Under each of a breaker's three poles a steel plunger, 31.9 mm thick, slides 16 mm up and down, and this part holds its bush between two side plates that stand 64 mm apart; 1,800 are needed a year. The bush measures 32 mm inside, 36 mm outside and 20 mm in length, and is centred between the plates; from its middle, the plunger's lock nut comes down to 12 mm above and its fork slot up to 21 mm below. The crank that lifts the plunger with 2,000 N also drags it sideways, by about 300 N at a friction of 0.15, and the plunger must still run freely at -40 °C.

The guide is a plain block of 6061 aluminium, 66 x 64 x 20 mm, milled and bored. It fills the 64 mm between the plates, so it also spaces them exactly where the plunger needs support.

Its height equals the bush's length. That leaves 2 mm under the lock nut at the bottom of the stroke, and the fork slot stays 11 mm below the block at the top.

Two 6.6 mm holes run right through from plate to plate, 26 mm to each side of the plunger, for long M6 bolts. The side force goes straight into both plates, and 4.7 mm of metal remain between each hole and the bore.

Aluminium shrinks more than the steel plunger. Over 60 degrees of cooling that takes 11 x 10⁻⁶ x 60 x 32 mm = 0.02 mm from the play of 0.1 mm, and the remaining 0.08 mm keep the plunger free. A 1 mm chamfer leads the bush in as it is pressed home.

CAD program (CadQuery, mm):

```python
"""Plunger guide. Holds a wrapped bush, in which the plunger keeps 0.08 of play at -40 C."""

import cadquery as cq

SIDES = (-1, 1)
CLEAR = {3: 3.4, 4: 4.5, 5: 5.5, 6: 6.6, 8: 9, 10: 11}  # clearance holes
PLATE_IN = 32
GUIDE_W = 66
GUIDE_H = 20
GUIDE_BOLT_X = 26
GUIDE_BUSH_D = 36


guide = (
    cq.Workplane("XY")
    .box(GUIDE_W, 2 * PLATE_IN, GUIDE_H)
    .faces(">Z")
    .workplane()
    .hole(GUIDE_BUSH_D)
    .edges("%CIRCLE")
    .chamfer(1)
    .faces("<Y")
    .workplane(origin=(0, 0, 0))
    .pushPoints([(s * GUIDE_BOLT_X, 0) for s in SIDES])
    .hole(CLEAR[6])
)

result = guide
```
